- Passes the tool-turning drive across a robot's wrist joint, under a cover.
- Datum: the outer face of the shaft's bearing, z = 0, level with a fixed housing around it.
- The shaft is Ø17.025 and ends at z = 13.5. It has a 5 × 3 × 10 key centred at z = 7, standing 1.1 mm proud. An end washer and M6 screw, 8 mm high together, clamp the gear against the bearing's inner ring, whose face runs from Ø20 to Ø25.4.
- The driven gear has 48 teeth, module 1.5, from z = 3 to 14, on an axis 87 mm away. It rolls round this one as the wrist bends.
- The cover leaves a radius of 54 mm and a height of 24 mm.
- 15 N m, 2,250 rpm, in grease; no tooth grinding.
- Needed: 800 a year.

At 87 mm centres and module 1.5 the pair has 116 teeth, so this gear gets 68. Its tip radius of 52.5 mm stays 1.5 mm inside the cover.

The toothed disc is 11 mm wide. The teeth carry 15/0.051 = 290 N, or about 290/(11 × 1.5 × 0.43) = 41 MPa at the root, so the width is ample. With washer and screw the stack reaches 22 mm of the 24 available.

A Ø25 hub stands 3 mm below the disc. It presses on the bearing's inner ring only and holds the turning disc clear of the fixed housing.

The Ø17 bore is ground for a press fit of 0.025 mm. The keyway is broached right through, 9.7 mm from the axis, which leaves 0.1 mm over the key. The gear is 16MnCr5, turned, hobbed and case-hardened.

The model, in CadQuery:

```python
"""First spur gear. The bearing's outer face, the brief's z = 0, lies at z = 66 here."""

import math
import cadquery as cq


def polar(radius, angle):
    return radius * math.cos(math.radians(angle)), radius * math.sin(math.radians(angle))


LEAD_IN = 0.5

KEY, HUB_DEPTH = (10, 5, 3), 1.2  # DIN 6885-3 A: length, width and height; how deep it lies in the hub

PRESSURE_ANGLE, BACKLASH = math.radians(20), 0.05  # off each gear's teeth


def half_gap(module, teeth, radius, angle=PRESSURE_ANGLE, backlash=BACKLASH):
    """Half the angle of an involute tooth gap at a radius."""
    pitch = module * teeth / 2
    roll = math.acos(min(1, pitch * math.cos(angle) / radius))
    return math.degrees(math.pi / 2 / teeth + backlash / 2 / pitch + math.tan(roll) - roll - math.tan(angle) + angle)


CHEEK_OUT = 66
z0, z1 = 69, 80  # the teeth's ends
module, teeth = 1.5, 68
bore, hub, tip = 17 / 2, 25 / 2, module * (teeth + 2) / 2  # radii


def spur_blank():
    """A turned blank. Square outer corners are chamfered."""
    return (
        cq.Workplane("XZ")
        .polyline([
            (bore + LEAD_IN, CHEEK_OUT),
            (hub - LEAD_IN, CHEEK_OUT),
            (hub, CHEEK_OUT + LEAD_IN),
            (hub, z0),
            (tip - LEAD_IN, z0),
            (tip, z0 + LEAD_IN),
            (tip, z1 - LEAD_IN),
            (tip - LEAD_IN, z1),
            (bore + LEAD_IN, z1),
            (bore, z1 - LEAD_IN),
            (bore, CHEEK_OUT + LEAD_IN),
        ])
        .close()
        .revolve(360, (0, 0, 0), (0, 1, 0))
    )


def gaps():
    """The gaps between involute teeth from z0 to z1, the first tooth on +X."""
    pitch = module * teeth / 2
    root, over = pitch - 1.25 * module, pitch + 1.1 * module
    flank = [polar(r, half_gap(module, teeth, r)) for r in (root, (root + over) / 2, over)]
    other = [(x, -y) for x, y in flank]
    gap = (
        cq.Workplane("XY", origin=(0, 0, z0))
        .moveTo(*flank[0])
        .threePointArc(flank[1], flank[2])
        .lineTo(over + module, 0)
        .lineTo(*other[2])
        .threePointArc(other[1], other[0])
        .close()
        .extrude(z1 - z0)
        .val()
    )
    return cq.Compound.makeCompound(
        [gap.rotate((0, 0, 0), (0, 0, 1), 360 * (k + 0.5) / teeth) for k in range(teeth)]
    )


keyway = (
    cq.Workplane("XY", origin=(0, 0, CHEEK_OUT))
    .rect(bore + HUB_DEPTH, KEY[1], centered=(False, True))
    .extrude(z1 - CHEEK_OUT)
)

result = spur_blank().cut(gaps()).cut(keyway)
```
